We need a door for a small pneumatic valve cabinet that rides on a manipulator's column. The cabinet's open front measures 320 mm wide by 480 mm high over its outside.

Two concealed hinges will be welded inside the door, on the left as seen from the front, 170 mm above and below mid-height. Their pins lie 10 mm in from the side and 10 mm behind the door's face, and the knuckles are 11 mm in diameter. On the other side sits a quarter-turn lock with an M22 body, 125 mm from the door's centre line and 45 mm below mid-height; its body holds the door's face 20 mm in front of the opening. The door should keep chips and direct splashes off the valves, stay flat, and open without tools other than the lock key. Sixty a year.

At 60 a year a folded sheet-metal tray needs no tooling of its own. It is 1.5 mm DC01, which folds cleanly and takes paint well.

The door covers the full 320 mm width and is 476 mm high. All four edges fold back 18 mm. These flanges keep the thin face flat, leave only a 2 mm gap to the cabinet, and hide the hinges: a knuckle reaches 15.5 mm behind the face, so 18 mm covers it.

The long flanges run the full height and overlap the ends of the short ones, with a 0.5 mm slit at each corner that the laser leaves for folding. The inside bend radius equals the sheet thickness.

One 22.5 mm hole takes the lock. The hinges are welded on before coating, so no screws show on the face.

The flanges alone would not keep splashes off the valves: the 2 mm gap would be open all round, and a slanting splash from the side would pass straight through it. So a soft rubber strip 2 mm thick is glued inside all four flanges after painting. At the sides it stands 6 mm past their edges and lies along the cabinet's walls. The door is 4 mm shorter than the cabinet, so at the top and bottom the strip stays 2 mm clear of the wall; there it stands 15 mm past the edges, 13 mm of it inside the cabinet. A splash that slants in behind it then moves at most 2 mm off the wall for every 13 mm inward, or 28 mm over the cabinet's depth of 180 mm, and misses the valves. The strip passes between the flange and the knuckles, which are 3 mm apart, and is left out only at the hinge arms on the cabinet and at the plate that the lock closes on, which stop the splash themselves.

The part in CadQuery (millimetres):

```python
"""Cabinet door, from the middle of its face: y runs up, z into the cabinet, and x to the left as seen from the front."""

import cadquery as cq

CABINET = (320, 480, 180)
SHEET = 1.5
SHEET_R = 1.5
DOOR_DEEP = 18
DOOR_SHORT = 4
LOCK_X = 125
LOCK_Y = -45
SIDES = (1, -1)

# The rubber strip inside the flanges is glued on after painting, and is not drawn
DOOR = (CABINET[0], CABINET[1] - DOOR_SHORT, DOOR_DEEP)
CORNER_GAP = 0.5
LOCK_D = 22.5

wide, high, deep = DOOR
bend = SHEET + SHEET_R


def folded(plane, across, bent, upright):
    """The face with one pair of flanges; the flanges run on past the ends of their bends."""
    a, b = across / 2, across / 2 - SHEET
    channel = (
        cq.Workplane(plane)
        .moveTo(-a, deep)
        .lineTo(-a, bend)
        .tangentArcPoint((bend, -bend))
        .lineTo(a - bend, 0)
        .tangentArcPoint((bend, bend))
        .lineTo(a, deep)
        .lineTo(b, deep)
        .lineTo(b, bend)
        .tangentArcPoint((-SHEET_R, -SHEET_R))
        .lineTo(-b + SHEET_R, SHEET)
        .tangentArcPoint((-SHEET_R, SHEET_R))
        .lineTo(-b, deep)
        .close()
        .extrude(bent / 2, both=True)
    )
    flanges = (
        cq.Workplane(plane)
        .pushPoints([(side * (a + b) / 2, (bend + 1 + deep) / 2) for side in SIDES])
        .rect(SHEET, deep - bend - 1)
        .extrude(upright / 2, both=True)
    )
    return channel.union(flanges)


tray = folded("XZ", wide, high - 2 * bend, high).union(
    folded("YZ", high, wide - 2 * bend, wide - 2 * (SHEET + CORNER_GAP))
)
lock_hole = cq.Workplane("XY").center(-LOCK_X, LOCK_Y).circle(LOCK_D / 2).extrude(SHEET)

result = tray.cut(lock_hole)
```
